This bearing floats a 0.24 kg paint-bell rotor on air at 60,000 rpm. Datum: rear face, toward the turbine wheel.

The shaft's journal is 21.976 mm, from 2.5 to 49; behind it a 21 mm neck vents the films through the shaft. The wheel's thrust land, 21 to 34.6 mm across, runs 12.5 µm off the datum face, inside a nozzle ring on that face. In front, the housing's face lies at 5 and its 28 mm bore, chamfered 1.5, ends at 50; a cover's spigot reaches back into it to 49.1. Air at 6.2 bar enters that bore at 270°, by a slot 3.2 wide from 5 to 10.

Radius 27 carries air ways of 4.5 mm (126, 198, 270°), solvent with a 3 x 1 O-ring (18°), M4 bolts (90, 216, 324°), M3 screws (3, 108, 180, 252°) and 3 mm dowels (72, 285°). A 4.6 wide speed pickup lies 0.1 to 3.4 at 162°, ends centred on radius 27 and 20.2. The pocket is 66 mm.

Each journal end sees 30 N. 300 a year.

Bronze forgives a brief touch by the steel journal if the air fails. The piece is turned as a flanged sleeve, then the bore is honed to 22 mm ± 0.003 and the thrust face lapped, because the film is only 12 µm thick.

The sleeve is 27.95 mm outside, to slide into the housing, and is waisted to 25.6 between 8 and 41. That waist is the air gallery; an O-ring at 44 to 46 closes its front end. Two rows of six 0.4 mm orifices, at 11 and 39, feed the journal. Half the bearing carries about 0.2 × 0.62 MPa × 22 × 23 mm = 63 N, against 30.

Twelve 0.6 mm holes on radius 14.75 go through the 5 mm flange. They open into the housing's chamfer, so the thrust film is fed from the same inlet without a separate line.

The pickup lies in a slot 3.5 mm deep that ends at radius 17.8, half a millimetre outside the thrust land.

The part in FreeCAD (millimetres):

```python
"""Air bearing."""

import math
import FreeCAD as App
import Part
from FreeCAD import Vector

CLEAR = {3: 3.4, 4: 4.5}
EDGE = 0.4
GLAND = (2.4, 2)
SMALL_SEAL = (4.9, 0.75)
PORT_R = 27
SHAPE_IN, SHAPE_OUT, BEARING = 126, 198, 270
WASH, FIBRE = 18, 162
AIR_D = 4.5
WASH_D = 3
STACK_D = 66
FLANGE_T = 5
STACK_SCREWS, TURBINE_BOLTS, DOWEL = (3, 108, 180, 252), (90, 216, 324), 72
DOWEL_D = 3
DOWEL_PLAY = 0.1
STACK_DOWEL = 285
DISC_PLAY = 0.3
PICKUP_D, PICKUP_PLAY, PICKUP_FOOT_T, PICKUP_EYE_R = 4.6, 0.2, 3.3, 20.2  # its foot reaches inward, over two magnets in the wheel's face
PICKUP_HOLE = PICKUP_D + PICKUP_PLAY
ORIFICE_D = 0.6
ORIFICES = range(0, 360, 60)
JOURNAL_ORIFICE_D, FRONT_ORIFICES = 0.4, range(0, 360, 30)  # twelve holes feed the thrust film here; the wider film behind the wheel has six, so that the wheel floats midway
JOURNAL_D = 22
BUSH_D, BUSH_PLAY, BUSH_L, BUSH_ROWS, FRONT_FEED_R = 28, 0.05, 48.5, (11, 39), 14.75
GALLERY_Z = (8, 41)
BUSH_SEAL_Z = 44


def polar(r, *angles):
    return [Vector(r * math.cos(math.radians(a)), r * math.sin(math.radians(a)), 0) for a in angles]


def groove(mouth, root, z0, z1):
    base = Vector(0, 0, z0)
    ring = Part.makeCylinder((mouth + 0.2) / 2, z1 - z0, base)
    return ring.cut(Part.makeCylinder(root / 2, z1 - z0, base))


def hole(spots, d, z0, z1):
    """Holes from z0 to z1, flat at the end."""
    return [Part.makeCylinder(d / 2, z1 - z0, p + Vector(0, 0, z0)) for p in spots]


def slot(a, b, width, z0, z1):
    along = (b - a).normalize() * (width / 2)
    side = Vector(-along.y, along.x, 0)
    plan = Part.Wire([
        Part.LineSegment(a - side, b - side).toShape(),
        Part.Arc(b - side, b + along, b + side).toShape(),
        Part.LineSegment(b + side, a + side).toShape(),
        Part.Arc(a + side, a - along, a - side).toShape(),
    ])
    return Part.Face(plan).extrude(Vector(0, 0, z1 - z0)).translated(Vector(0, 0, z0))


def gland(mouth, bore, z, kind=GLAND):
    """An O-ring groove in a spigot that goes into this bore."""
    return mouth, bore - kind[0], z, z + kind[1]


def port(*angles):
    return polar(PORT_R, *angles)


def circles(shape):
    return [e for e in shape.Edges if isinstance(e.Curve, Part.Circle)]


PLATE_D = STACK_D - DISC_PLAY
DOWELS = port(DOWEL, STACK_DOWEL)
STACK_HOLES = [  # through the flange, and on through the nozzle ring behind it
    (port(SHAPE_IN, SHAPE_OUT, BEARING), AIR_D),
    (port(*TURBINE_BOLTS), CLEAR[4]),
    (port(*STACK_SCREWS), CLEAR[3]),
    (DOWELS, DOWEL_D + DOWEL_PLAY),
    (port(WASH), WASH_D),
]

BEARING_GROOVES = [(BUSH_D, BUSH_D - GLAND[0], *GALLERY_Z), gland(BUSH_D, BUSH_D, BUSH_SEAL_Z)]
BEARING_HOLES = [*STACK_HOLES, (polar(FRONT_FEED_R, *FRONT_ORIFICES), ORIFICE_D)]
PICKUP_ENDS, PICKUP_SLOT_DEEP = (*port(FIBRE), *polar(PICKUP_EYE_R, FIBRE)), PICKUP_FOOT_T + PICKUP_PLAY

# Flange and bush, with the journal's bore
seat_r = (BUSH_D - BUSH_PLAY) / 2
bearing = Part.makeCylinder(PLATE_D / 2, FLANGE_T)
bearing = bearing.fuse(Part.makeCylinder(seat_r, BUSH_L - FLANGE_T, Vector(0, 0, FLANGE_T))).removeSplitter()
bearing = bearing.cut(Part.makeCylinder(JOURNAL_D / 2, BUSH_L + 2, Vector(0, 0, -1)))

# Both rims of the flange and both ends of the bore, then the bush's free end
bearing = bearing.makeChamfer(EDGE, [e for e in circles(bearing) if abs(e.Curve.Radius - seat_r) > 0.01])
bearing = bearing.makeChamfer(0.6, [
    e for e in circles(bearing)
    if abs(e.Curve.Radius - seat_r) < 0.01 and abs(e.CenterOfMass.z - BUSH_L) < 0.01
])

for sizes in BEARING_GROOVES:
    bearing = bearing.cut(groove(*sizes))

cuts = []
for spots, d in BEARING_HOLES:
    cuts += hole(spots, d, -1, FLANGE_T + 1)
bearing = bearing.cut(cuts)
bearing = bearing.cut(hole(port(WASH), SMALL_SEAL[0], -1, SMALL_SEAL[1]))
bearing = bearing.cut(slot(*PICKUP_ENDS, PICKUP_HOLE, -1, PICKUP_SLOT_DEEP))  # outside the thrust land

jets = []
inner_r = JOURNAL_D / 2 - 1
for z in BUSH_ROWS:
    for out in polar(1, *ORIFICES):
        jets.append(Part.makeCylinder(JOURNAL_ORIFICE_D / 2, BUSH_D / 2 - inner_r, out * inner_r + Vector(0, 0, z), out))
bearing = bearing.cut(jets)

result = bearing
Part.show(result)
```
